- Spacer block between a gripper's steel jaw and the user's finger. It also holds down a dust seal.
- Datum: centre of the steel jaw's pad, up toward the finger.
- Pad: 72 x 48.5 mm, with M16 threads at x ±23 and a 22 mm sleeve seat, 4.2 deep, round each.
- The finger needs the same pattern: M16 screws at x ±23, and 22 mm sleeves.
- Round the pad: a dust plate with its top at 1.42, and a slot 51 mm wide with 1 mm to spare at the pad's ends. On it slides a 1.21 mm sheet, whose opening of 72.4 x 49.4 mm, with R12.2 corners, goes round this part.
- A 3 mm foam cord round this part must press the sheet down, squeezed by about 30%.
- Load: 3,000 N along x, 348 mm above the datum.
- Finger seat at most 25 up. Dust, spray, frequent finger changes. 600 a year.

The screws run through to the steel jaw, so this block needs no threads and carries mostly compression. That allows 7075-T6, milled from plate and anodised, which saves moving mass.

A neck of 72 x 49 mm stands on the pad and passes the plate's slot with 1 mm of air a side. At 4.73 mm up it widens into a flange of 78 x 66 mm. That height leaves 2.1 mm above the sheet, which squeezes the 3 mm cord by 30%. Corners of R12 on the neck let the cord follow it without a kink.

The total height is 11 mm, kept low because every millimetre lengthens the finger's lever. It still has room for a bored sleeve seat 4.2 mm deep at both ends of each 17 mm hole. The sleeves take the sideways force, so the screws only clamp.

A countersunk M5 x 20 screw in the middle holds this block to the pad, with its head 0.1 mm below the face that the finger sits on. With the finger's screws alone, the block would come loose at each finger change: the cord would push it off the pad with about 80 N, and dust could get in. The M5 screw reaches 9.1 mm into the pad, so the steel jaw's designer is asked for an M5 thread 10 mm deep in the pad's middle.

The model, in build123d:

```python
"""Intermediate jaw. The origin is on the fingers' face, and z runs toward the steel jaw's pad, which is at z = 11: the brief's way up, turned over."""

from math import radians, tan
from build123d import *

CLEARANCE = {3: 3.4, 4: 4.5, 5: 5.5, 8: 9, 12: 13, 16: 17}
DRILL_POINT = 140
SINK = 0.1  # countersunk heads lie this far below the face
LEAD_IN = 0.5
FINGER_X = 83
FINGER_PITCH = 46
FINGER_HOLES = [FINGER_X - FINGER_PITCH / 2, FINGER_X + FINGER_PITCH / 2]
PAD_L, PAD_Z = 72, -2
SLEEVE_D = 22
SLEEVE_SEAT = 4.2
SHEET_T = 3.42
SHUTTER_T = 1.21
BLOCK_L, BLOCK_W, BLOCK_R, BLOCK_Z = 78, 66, 13, -13  # intermediate jaw
NECK_L, NECK_W, NECK_R = PAD_L, 49, 12
JAW_GLAND = 2.1
FLANGE_Z = -SHEET_T - SHUTTER_T - JAW_GLAND


def point_length(d):
    return d / 2 / tan(radians(DRILL_POINT / 2))


def sunk_d(d):
    """Mouth of the countersink for an ISO 10642 head."""
    return 2.24 * d + 2 * SINK


def drilling(*corners, pointed=False):
    """A round hole down from the face, through corners (diameter, depth); pointed, it ends in the drill's cone."""
    d, depth = corners[-1]
    with BuildPart() as hole:
        with BuildSketch(Plane.XZ):
            Polygon((0, 0), *[(w / 2, -z) for w, z in corners], (0, -depth - pointed * point_length(d)), align=None)
        revolve(axis=Axis.Z)
    add(hole.part, mode=Mode.SUBTRACT)


def mouth(d, lead):
    return [(d + 2 * lead, 0), (d, lead)] if lead else [(d, 0)]


def plain_hole(d, depth, lead=0, pointed=False):
    drilling(*mouth(d, lead), (d, depth), pointed=pointed)


def countersunk_hole(d, depth):
    drilling((sunk_d(d), 0), (CLEARANCE[d], (sunk_d(d) - CLEARANCE[d]) / 2), (CLEARANCE[d], depth))


def top(x, y, z):
    return Plane((x, y, z))


def under(x, y, z):
    return Plane((x, y, z), x_dir=(1, 0, 0), z_dir=(0, 0, -1))


def round_edges(part, z):
    """The edges that lie at height z."""
    return part.edges().filter_by(Plane.XY).filter_by_position(Axis.Z, z - 0.01, z + 0.01)


height = PAD_Z - BLOCK_Z
holes = [(x - FINGER_X, 0) for x in FINGER_HOLES]
with BuildPart() as block:
    with BuildSketch():
        RectangleRounded(BLOCK_L, BLOCK_W, BLOCK_R)
    extrude(amount=FLANGE_Z - BLOCK_Z)
    with BuildSketch():
        RectangleRounded(NECK_L, NECK_W, NECK_R)
    extrude(amount=height)
    chamfer(round_edges(block, 0) + round_edges(block, height), LEAD_IN)
    with Locations(*[top(x, y, height) for x, y in holes], *[under(x, y, 0) for x, y in holes]):
        plain_hole(SLEEVE_D, SLEEVE_SEAT, LEAD_IN)
    with Locations(*holes):
        Hole(CLEARANCE[16] / 2)
    with Locations(under(0, 0, 0)):
        countersunk_hole(5, height)  # an M5 x 20 screw holds the block while the finger is off

result = block.part
```
